Inside a robot's iron base, two cable bundles, 18 and 12 mm thick, roll in loops round the swing axis as the turret turns ±170°. Design what keeps them off the casting and the turning reducer. Heights are from the base's mounting face, radii from the swing axis; 0° is forward, and angles count anticlockwise from above.

- Base floor at 18 mm. The outer wall is at radius 138 mm, narrowing to 135 mm above height 146 mm.
- A central cone has radius 94 mm at the floor, with a 10 mm fillet there, and narrows upward.
- The reducer's turning flange: radius 91.5 mm, heights 115 to 135 mm.
- Turning screw heads reach down to 160.6 mm, out to radius 130 mm. The thick bundle's upper run is centred at 157 mm, the thin one's at 160 mm.
- Two cable clips, 15 and 12 mm wide, stand on the iron floor at 150° and 210°, with their loops at radius 112 mm. Their screwed feet point outward, to radius 135 mm at most.
- The floor has two M5 threads at radius 114 mm, at 165° and 195°.
- The bundles arrive from the rear, at 180°.
- An 8 mm grease tube runs outward at 165°, height 96 mm.
- Greased, with constant rubbing; 1000 a year.

The bundles need a smooth ring-shaped trough that grease does not harm. I mould it in PP: 1000 a year pays for a simple tool, and one piece leaves no seams to chafe the cables.

The lane is 29 mm wide at its floor, between radii 99 and 128 mm, with 2.5 mm walls. Both walls lean apart by 1°, so the core pulls straight up. The outer wall ends at 157 mm, level with the middle of the thick bundle's upper run and 3.6 mm under the turning screw heads. Its top edge clears the iron by 2 mm. The inner wall rises to 132 mm and stays about 3 mm outside the reducer's flange.

At the rear, about 70° of the outer wall at its foot, and 80° at its top, is left out for the bundles. A notch in the inner wall passes the grease tube. Both openings widen upward, so the tool needs no slides. Slots 17 mm wide in the floor let the clips stand on iron and keep them from turning far. Two 6 mm holes between them take M5 screws.

The thin bundle's upper run, centred 3 mm above the outer wall's top, rubs on that edge, and a square edge would cut into it. So I round the walls' top edges and the sides of the rear opening to 1 mm, which leaves 0.5 mm of flat on top of each wall. The notch for the grease tube stays square, as the bent bundles spring outward, away from it.

The rear opening leaves nothing to keep the upper runs off the iron as they cross the rear. A bridge over it would stand above the clips' feet, which are screwed down from above. So I line the iron there with 0.5 mm UHMW-PE tape with an acrylic adhesive, 19 mm wide and 212 mm long, from 135° to 225° and from height 146 to 165 mm. It is stuck to smooth, degreased iron before the guide goes in. Its ends lie behind the outer wall, where no bundle can lift them, and clear it by 1.5 mm.

CAD program (CadQuery, mm):

```python
"""Loop guide."""

import math
import cadquery as cq


def polar(radius, angle, centre=(0, 0)):
    return centre[0] + radius * math.cos(math.radians(angle)), centre[1] + radius * math.sin(math.radians(angle))


BASE_FLOOR = 18
J1_DRAIN_ANGLE = 165
J1_DRAIN_Z = 96
LOOP_R, LOOPS = (112, 109), {"arm": (18, 150, 150), "motors": (12, 210, 228)}  # radii of the clips on base and turret; each bundle, and the angles of its clips
GUIDE_WALL, GUIDE_LANE, GUIDE_TOPS, GUIDE_SCREWS = 2.5, (99, 128), (132, 157), [polar(114, 165), polar(114, 195)]
GUIDE_ROUND = 1  # on the edges where the bundles rub


def outline(points, r):
    """The face of an outline, its lowest corners rounded."""
    return cq.Sketch().polygon([*points, points[0]]).vertices("<Y").fillet(r)


def guide_section(skin=0, over=0):
    """The lane of the loop guide with so much skin round it; its walls lean apart by a degree, and end so far over their height."""
    floor, lean = BASE_FLOOR + GUIDE_WALL - skin, math.tan(math.radians(1))
    inner, outer = ([(r + side * skin, floor), (r + side * (skin + (top + over - floor) * lean), top + over)] for r, side, top in zip(GUIDE_LANE, (-1, 1), GUIDE_TOPS))
    return outline([*inner[::-1], *outer, (LOOP_R[0], GUIDE_TOPS[1] + over), (LOOP_R[0], GUIDE_TOPS[0] + over)], 4 + skin)


def guide_windows():
    """The harness comes in through the outer wall, and the grease tube leaves through the inner one."""
    way_in = (
        cq.Workplane("XY", origin=(0, 0, BASE_FLOOR - 1))
        .polyline([polar(r, angle) for r, angle in ((30, 180), (180, 142), (180, 218))])
        .close()
        .extrude(GUIDE_TOPS[1] - BASE_FLOOR + 2, taper=-4)
        .cut(cq.Workplane("XY").circle(GUIDE_LANE[1] - 5).extrude(200))
    )
    notch = (
        cq.Workplane("YZ", origin=(85, 0, 0))
        .placeSketch(outline([(-12, J1_DRAIN_Z - 12), (12, J1_DRAIN_Z - 12), (15, GUIDE_TOPS[0] + 1), (-15, GUIDE_TOPS[0] + 1)], 8))
        .extrude(102 - 85)
        .rotate((0, 0, 0), (0, 0, 1), J1_DRAIN_ANGLE)
    )
    return way_in, notch


way_in, notch = guide_windows()
lane = cq.Workplane("XZ").placeSketch(guide_section(over=1)).revolve(360, (0, 0, 0), (0, 1, 0))
guide = (
    cq.Workplane("XZ")
    .placeSketch(guide_section(GUIDE_WALL))
    .revolve(360, (0, 0, 0), (0, 1, 0))
    .cut(lane)
    .cut(way_in)  # open above, so that the clips can be screwed down; tape lines the iron behind it
)

# The walls' top edges and the sides of the way in; the rounding follows the sides down into the floor
guide = guide.faces("%PLANE").edges().filter(lambda edge: edge.Center().z > BASE_FLOOR + 10).fillet(GUIDE_ROUND)
guide = guide.cut(notch)

for _, angle, _ in LOOPS.values():  # the clips stand on the iron, and their notches keep them from turning
    clip = (
        cq.Workplane("XY", origin=(GUIDE_LANE[0] + 25, 0, BASE_FLOOR - 1))
        .box(40, 17, 6, centered=(True, True, False))
        .edges("|Z")
        .fillet(2)
        .rotate((0, 0, 0), (0, 0, 1), angle)
    )
    guide = guide.cut(clip)

screws = cq.Workplane("XY", origin=(0, 0, BASE_FLOOR)).pushPoints(GUIDE_SCREWS).circle(6 / 2).extrude(GUIDE_WALL)
guide = guide.cut(screws)

result = guide
```
